A spring retractor for a robot's tool conduit is built on one base piece, which in turn sits on two brackets above the elbow.

Datum: the middle of the front end frame's foot. Frames are 40 mm thick, with feet 116 mm wide, and stand at 0 and 672 mm rearward; each has two M8 threads underneath, at ±20 sideways. The brackets' holes, for M8, are at ±36 sideways, 255 and 321 back; the brackets support from about 226 back. A side arm bolts on from below with M8 at ±36, 590 and 632 back. A buffer post stands on top, with two M6 screws on the centre line at 137 and 155.

A sliding collar passes 12 mm above the top face. When the arm stops hard, the front frame pushes with 300 N up or down, and may give 4 mm. It is out in the spatter. We build 1,500 a year.

Everything bolts to one level, so a flat plate serves, laser cut and zinc plated. It is 712 mm long, flush with the frames' outer faces, and 120 mm wide, 2 mm past their feet on each side.

The front end hangs 226 mm beyond its support, and that sets the thickness. At 6 mm, 300 N downward bend it by 300 × 226³ / (3 × 210,000 × 2,160) = 2.5 mm. Upward, the plate lifts off the brackets' edge and is held by the first screws, 255 mm back: 300 × 255³ / (3 × 210,000 × 2,160) = 3.7 mm, just within the limit. In 4 mm sheet even the downward push would bend it by 8.6 mm, over the limit. The stress is highest at those screws, across their two holes: 76.5 N m / 612 mm³ = 125 MPa, easy for S355.

The frames, brackets and side arm get 9 mm holes for M8. The frames' screws come from below, so nothing stands in the way of the frames' feet. The two holes for the buffer post are tapped M6, so no nuts are needed there. Four more holes of 7 mm lie at ±38 mm, 402 and 480 mm back.

The model, in CadQuery:

```python
"""Retractor bed. Its front points to -y and its underside lies on z = 0; the middle of the front frame's foot is at (0, -790, 6)."""

import cadquery as cq


def four(u, v):
    return [(u, v), (-u, v), (-u, -v), (u, -v)]


J2_AHEAD = 312
CLEAR = {3: 3.4, 4: 4.5, 5: 5.5, 6: 6.6, 8: 9, 10: 11, 12: 13.5, 16: 17.5, 20: 22}
SPRINGS = {  # wire, outside, active coils, free and fitted length
    "return": (5.6, 94, 20, 600, 534),
}
RETRACTOR_FRONT = -810
RETRACTOR_REAR = -98
FRAME_T = 40
STROKE = 350
BUFFER_HEIGHT = 25
FRAME_YS = (RETRACTOR_FRONT + FRAME_T / 2, RETRACTOR_REAR - FRAME_T / 2)
GRIP_FLANGE = 3
COLLAR_Y = RETRACTOR_FRONT + FRAME_T + SPRINGS["return"][4] + GRIP_FLANGE
POST_T, POST_R, POST_FOOT = 5, 5, 44
POST_FACE = COLLAR_Y - STROKE - BUFFER_HEIGHT
POST_Y = POST_FACE - POST_T - POST_R - POST_FOOT
POST_HOLES = [(0, POST_Y + along) for along in (9, 27)]
BRACKET_Y, SIDE_ARM_HOLES = -J2_AHEAD - 190, [(x, y) for x in (-36, 36) for y in (-200, -158)]
BRACKET_HOLES = [(x, BRACKET_Y + y) for x, y in four(36, 33)]
FRAME_HOLES = [(x, y) for x in (-20, 20) for y in FRAME_YS]
BED_WIDTH, BED_T, BED_R = 120, 6, 5

result = (
    cq.Workplane("XY")
    .center(0, (RETRACTOR_FRONT + RETRACTOR_REAR) / 2)
    .rect(BED_WIDTH, RETRACTOR_REAR - RETRACTOR_FRONT)
    .extrude(BED_T)
    .edges("|Z")
    .fillet(BED_R)
    .faces(">Z")
    .workplane(origin=(0, 0, 0))
    .pushPoints(FRAME_HOLES + BRACKET_HOLES + SIDE_ARM_HOLES)
    .hole(CLEAR[8])
    .pushPoints(POST_HOLES)
    .hole(6)
    .pushPoints([(x, y) for x in (-38, 38) for y in (-388, -310)])
    .hole(7)
)
```
